A quadcopter's rear shell holds its battery, comes off by hand and is what the aircraft stands on. Datum: body axis and base plate's rear face; depths run rearward, in mm.

- The front shell is 75 across.
- Spigot: radius 35.2, 15 deep. It hooks three 6 mm round pins at depth 7, at 37, 157 and 277 degrees, and frees them after a 0.3 push and a 16-degree turn. Its latch ridge, at 105 degrees, reaches radius 36.3. An index gap spans 222 to 250 degrees.
- Battery: 90 x 55 x 40, from depth 10, its 55 side at -10 degrees. A foam pad, 22 across and 10 thick when squeezed, goes behind it. A 21 x 11 plug hangs beside its broad face.
- Load: 40 N rearward.
- Centre of mass at depth 20; must stand on a 10-degree slope.
- Propellers sweep outside radius 50, at depths from 20 to 32.
- Cooling air leaves here. Full sun.
- 200 a year.

Standing, guiding the battery and locking all fall to this shell, so I print it in one piece. ASA takes the sun, and the shell prints standing on its fins.

The wall is 1.2 mm. Near the spigot it thickens to a 2 mm band, which carries the pin seats, the latch groove and an index key. The body tapers to 50 mm across, round an open outlet of 47.6 mm.

Four fins, 2.4 mm thick, span 104 mm. The tipping line lies 36 mm from the axis and the centre of mass 115 mm up, so it tips at about 17 degrees.

Six T-shaped rails guide the pack with 0.75 mm of play and keep its corners off the pins. A cross of 2.2 mm ribs in the outlet carries the pad's cup and lets air past. The cup's rim lies 2.5 mm behind the pack, so a hard jolt ends on a flat stop and not on the foam.

The model, in build123d:

```python
"""Tail shell. z runs forward from the outlet's end, and the base plate's rear face is at z = 135; angles run anticlockwise as seen from the front."""

import math
from build123d import *

BODY_R = 37.5
SEAM_Z = 135
GAP = 0.3  # play between a print and its neighbour
WALL = 1.2
LEAD_IN = 0.5
M3_CLOSE = 3.2
POST_ANGLES = (30, 150, 270)
OUTLET_R, TAPER_Z, BLEND_R = 25, 49, 50
FIN_T, FIN_SPAN, FIN_Z, FIN_ROOT_R, FIN_EDGE_R, FIN_BEVEL = 2.4, 104, 54, 1.5, 1, 0.5
RIB_T, RIB_ARCH = 2.2, 6
SEAM_GAP = 0.6
PIN_Z, PIN_PAST, PIN_L = 128, 7, 5
PIN_ANGLES = tuple(a + PIN_PAST for a in POST_ANGLES)
PIN_HEAD_R = BODY_R - 0.15
PIN_D = 6
PIN_SEAT_R = 34.8
BAND_R, BAND_H = 35.5, 13
RING_R = BAND_R - GAP
SLOT_PLAY = 0.1
TONGUE_DROP = 1.5
CLICK_ANGLE = 105
CLICK_BITE = 0.8
CLICK_FLANK = 30
CLICK_TIP = 0.6
CLICK_H = 10
KEY_ANGLE = 228
KEY_R = 33.6
KEY_W = 2.4
PACK_X = 55
PACK_Y = 40
PACK_L = 90
PACK_PLAY, PACK_FLOAT = 0.75, 2.5  # to the guide rails; to the flat stop behind the pack
CUSHION_FITTED = 10
CUSHION_ROOM = 24
PACK_Z = SEAM_Z - CUSHION_FITTED - PACK_L
SEAT_Z, STOP_R = PACK_Z - CUSHION_FITTED, 18
GUIDE_X, GUIDE_W, GUIDE_FROM, GUIDE_TO, GUIDE_LEAD = 17, 6, 48, 108, 10
BAY_ANGLE = -10  # with the shell locked; the turn that frees it brings the bay to 6
ON_FLOOR = (Align.CENTER, Align.CENTER, Align.MIN)


def polar(r, angle):
    return r * math.cos(math.radians(angle)), r * math.sin(math.radians(angle))


def radial(angle, r=0.0, z=0.0):
    """A plane that looks outward at this angle, with its y along the body."""
    return Plane((*polar(r, angle), z), x_dir=(*polar(1, angle + 90), 0), z_dir=(*polar(1, angle), 0))


def click_section(z, play=0.0):
    """Section of the spigot's latch ridge, or with play of the groove for it."""
    tip, foot = BAND_R + CLICK_BITE + play, RING_R - GAP
    spread = (tip - foot) / math.tan(math.radians(CLICK_FLANK))
    with BuildSketch(Plane.XY.offset(z).rotated((0, 0, CLICK_ANGLE)), mode=Mode.PRIVATE) as section:
        Polygon((foot, -CLICK_TIP / 2 - spread), (tip, -CLICK_TIP / 2), (tip, CLICK_TIP / 2), (foot, CLICK_TIP / 2 + spread), align=None)
    return section.sketch


def tail_form(inset):
    """The tail as a solid, this far inside its skin."""
    top = SEAM_Z - SEAM_GAP
    with BuildPart(mode=Mode.PRIVATE) as form:
        with BuildSketch(Plane.XZ.rotated((0, 0, 45))) as side:
            Polygon((0, 0), (OUTLET_R - inset, 0), (BODY_R - inset, TAPER_Z), (BODY_R - inset, top), (0, top), align=None)
            fillet([v for v in side.vertices() if abs(v.Y - TAPER_Z) < 0.01], BLEND_R - inset)
        revolve(axis=Axis.Z)
    return form.part


def is_fin_root(point):
    skin = min(BODY_R, OUTLET_R + (BODY_R - OUTLET_R) * point.Z / TAPER_Z)
    return min(abs(point.X), abs(point.Y)) < FIN_T and 0.1 < point.Z < FIN_Z + 1 and abs(math.hypot(point.X, point.Y) - skin) < 0.5


def guide_rail(face):
    """A T-rail that stands this far out along x, with a ramp for the battery at its top and a slope to print on at its foot."""
    depth = BODY_R - PACK_Y / 2
    with BuildPart(mode=Mode.PRIVATE) as rail:
        with BuildSketch(Plane.XZ):
            Polygon((face, GUIDE_FROM), (face + depth, GUIDE_FROM - depth), (face + depth, GUIDE_TO + GUIDE_LEAD), (face + GUIDE_LEAD, GUIDE_TO + GUIDE_LEAD), (face, GUIDE_TO), align=None)
        extrude(amount=GUIDE_W / 2, both=True)
        with BuildSketch(Plane.XY):
            with Locations((face + WALL, WALL / 2)):
                Rectangle(depth, GUIDE_W, align=Align.MIN)
            mirror(about=Plane.XZ)
        extrude(amount=SEAM_Z, mode=Mode.SUBTRACT)
        with BuildSketch(Plane.YZ):
            Polygon((WALL / 2, GUIDE_FROM), (GUIDE_W / 2, GUIDE_FROM + GUIDE_W / 2), (GUIDE_W / 2, 0), (WALL / 2, 0), align=None)
            mirror(about=Plane.YZ)
        extrude(amount=BODY_R, mode=Mode.SUBTRACT)
    return rail.part


top, tip = SEAM_Z - SEAM_GAP, FIN_SPAN / 2
sweep_back = (tip - BODY_R) / FIN_Z
sunk = (BODY_R - WALL / 2, FIN_Z + WALL / 2 / sweep_back)
cup, stop = CUSHION_ROOM / 2, PACK_Z - PACK_FLOAT
with BuildPart(mode=Mode.PRIVATE) as fin:
    with BuildSketch(Plane.XZ):
        Polygon((OUTLET_R - 2, 0), (tip, 0), sunk, (OUTLET_R - 2, sunk[1]), align=None)
    extrude(amount=FIN_T / 2, both=True)
    fillet([e for e in fin.edges() if e.length > FIN_Z and e.center().X > BODY_R], FIN_EDGE_R)
with BuildPart(mode=Mode.PRIVATE) as bay:
    with BuildSketch(Plane.XZ, Plane.YZ):  # the cross in the outlet
        with BuildLine():
            Polyline((OUTLET_R - WALL, 0), (BODY_R, 0), (BODY_R, SEAT_Z), (-BODY_R, SEAT_Z), (-BODY_R, 0), (WALL - OUTLET_R, 0))
            for side in (1, -1):
                SagittaArc((side * (OUTLET_R - WALL), 0), (0, RIB_ARCH), -side * 0.5)
        make_face()
    extrude(amount=RIB_T / 2, both=True)
    for way in (BAY_ANGLE, 180 + BAY_ANGLE):  # six rails guide the battery and keep it off the pins
        with Locations(Rot(0, 0, way)):
            add(guide_rail(PACK_X / 2 + PACK_PLAY))
        with Locations(Rot(0, 0, way + 90)), Locations((0, GUIDE_X), (0, -GUIDE_X)):
            add(guide_rail(PACK_Y / 2 + PACK_PLAY))
    add(tail_form(WALL / 2), mode=Mode.INTERSECT)
    with BuildSketch(Plane.XZ):  # the pad's cup, whose broad rim is the battery's rear stop
        Polygon((0, SEAT_Z - WALL), (cup + WALL / 2, SEAT_Z - WALL), (STOP_R, stop - WALL), (STOP_R, stop), (cup, stop), (cup, SEAT_Z), (0, SEAT_Z), align=None)
    revolve(axis=Axis.Z)
with BuildPart() as tail:
    add(tail_form(0))
    with PolarLocations(0, 4):
        add(fin.part)
    fillet([e for e in tail.edges() if is_fin_root(e.position_at(0.5))], FIN_ROOT_R)
    chamfer(tail.faces().sort_by(Axis.Z)[0].edges(), FIN_BEVEL)  # the trailing edges lie flat on the printer's bed and are bevelled
    add(tail_form(WALL), mode=Mode.SUBTRACT)
    add(bay.part)
    with BuildSketch(Plane.XZ):  # the band that rides on the spigot
        Polygon((BAND_R, top - BAND_H), (BODY_R - WALL / 2, top - BAND_H - 2), (BODY_R - WALL / 2, top), (BAND_R + LEAD_IN, top), (BAND_R, top - LEAD_IN), align=None)
    revolve(axis=Axis.Z)
    extrude(click_section(top, SLOT_PLAY), TONGUE_DROP + CLICK_H, dir=(0, 0, -1), mode=Mode.SUBTRACT)
    with BuildSketch(Plane.XZ.rotated((0, 0, KEY_ANGLE))):  # the key, which is also the index mark
        Polygon((KEY_R, PIN_Z + PIN_D / 2), (KEY_R, PIN_Z - PIN_D / 2), (BODY_R - WALL, PIN_Z - PIN_D), (BODY_R - WALL, PIN_Z + PIN_D / 2), align=None)
    extrude(amount=KEY_W / 2, both=True)
    with Locations(*[radial(a, PIN_SEAT_R, PIN_Z) for a in PIN_ANGLES]):
        Cylinder(PIN_D / 2, WALL, align=ON_FLOOR)
    with Locations(*[radial(a, PIN_HEAD_R, PIN_Z) for a in PIN_ANGLES]):
        CounterSinkHole(M3_CLOSE / 2, 6.72 / 2, PIN_L, 90)  # ISO 10642 M3

result = tail.part
```
